Cover for the wheels and drive on the outer side of a gantry truck. Sparks and slag fall on it; nobody stands on it.

Measure outward from the truck's flat side wall, up from its lower edge, and along from the front end plate's inner face.

- The end plates are 1,373 mm apart. Their outline rises at 200 mm out to height 220, then slopes in to the wall at height 300. The wall's top is at 340.
- Inside, a motor reaches 142 mm out at height 231, a shelf 190 mm out at height 23, and the end of the drive's spring rod 194.5 mm out at height 56.
- The wall has M6 threads at height 322, at 229, 579, 929 and 1,279 along.
- Two lugs with M6 threads stand 198 mm out at height 28, at 18 and 1,355 along.

One fitter must be able to take it off. The underside stays open for the rail. We build 60 a year.

The end plates already give the outline, so the hood is one sheet that follows it: a skirt 220 mm high, a roof that slopes at about 22 degrees and sheds slag, and an upright flange on the truck's wall. Two bends make it, with no seam over the drive. At 60 a year a press brake is enough.

I use 2 mm DC01, painted. The developed width is about 470 mm, so the mass is 470 x 1371 x 2 mm³ of steel, 10 kg, which one person can lift off.

It is 1,371 mm long, which leaves 1 mm at each end plate. The skirt's inner face is 198 mm out, flat on the lugs, 8 mm clear of the shelf and 3.5 mm clear of the spring rod. The roof passes about 10 mm above the motor's outer edge.

Six holes of 6.6 mm take M6 screws: four through the flange, and one near each end of the skirt to stop it rattling.

The model, in CadQuery:

```python
"""Right hood. x runs outward, with the truck's wall at x = -35; y runs along, with the front end plate's inner face at y = -479; z runs up from the wall's lower edge."""

import cadquery as cq

CLEAR = {3: 3.4, 4: 4.5, 5: 5.5, 6: 6.6, 8: 9, 10: 11, 12: 13.5, 16: 18}
SHEET = 2
SHEET_R = 2
TRUCK_OUT = -35
HOOD_OUT = 165
NOSE_Y = -485
TAIL_Y = 900
TRUCK_BOTTOM, TRUCK_TOP, HOOD_HIGH, HOOD_LOW = 797, 1137, 1097, 1017
WALL_T = 6
BODY_FRONT = NOSE_Y + WALL_T
BODY_BACK = TAIL_Y - WALL_T
HOOD_SCREW_YS, HOOD_SCREW_Z = (-250, 100, 450, 800), 1119
HOOD_LUG, HOOD_LUG_Z = (12, 36, 25), 825
HOOD_LUG_YS = (BODY_FRONT + HOOD_LUG[1] / 2, BODY_BACK - HOOD_LUG[1] / 2)


def folded(corners, t, radius, start, end):
    """A bent sheet from y = start to y = end: its metal lies left of the line through the corners (x, z)."""
    points = [complex(*c) for c in corners]
    ways = [(b - a) / abs(b - a) for a, b in zip(points, points[1:])]
    near, far, bends = [], [], []
    for p, a, b in zip(points, ways[:1] + ways, ways + ways[-1:]):
        q, turn = p + 1j * t * (a + b) / (1 + (b / a).real), (b / a).imag
        near.append((p.real, p.imag))
        far.append((q.real, q.imag))
        if abs(turn) > 1e-9:
            outer, inner = (near[-1], far[-1]) if turn > 0 else (far[-1], near[-1])
            bends += [(outer, radius + t), (inner, radius)]
    sheet = (
        cq.Workplane("XZ", origin=(0, start, 0))
        .polyline(near + far[::-1])
        .close()
        .extrude(start - end)
    )
    for (x, z), r in bends:
        sheet = sheet.edges(cq.selectors.NearestToPointSelector((x, (start + end) / 2, z))).fillet(r)
    return sheet


def hood():
    corners = [(HOOD_OUT, TRUCK_BOTTOM), (HOOD_OUT, HOOD_LOW), (TRUCK_OUT + SHEET, HOOD_HIGH - 1), (TRUCK_OUT + SHEET, TRUCK_TOP - 4)]
    return [(u, z - TRUCK_BOTTOM) for u, z in corners]


screw_holes = (
    cq.Workplane("YZ", origin=(TRUCK_OUT, 0, 0))
    .pushPoints([(y, HOOD_SCREW_Z - TRUCK_BOTTOM) for y in HOOD_SCREW_YS])
    .circle(CLEAR[6] / 2)
    .extrude(SHEET)
)
lug_holes = (
    cq.Workplane("YZ", origin=(HOOD_OUT, 0, 0))
    .pushPoints([(y, HOOD_LUG_Z - TRUCK_BOTTOM) for y in HOOD_LUG_YS])
    .circle(CLEAR[6] / 2)
    .extrude(-SHEET)
)

result = (
    folded(hood(), SHEET, SHEET_R, BODY_FRONT + 1, BODY_BACK - 1)
    .cut(screw_holes)
    .cut(lug_holes)
)
```
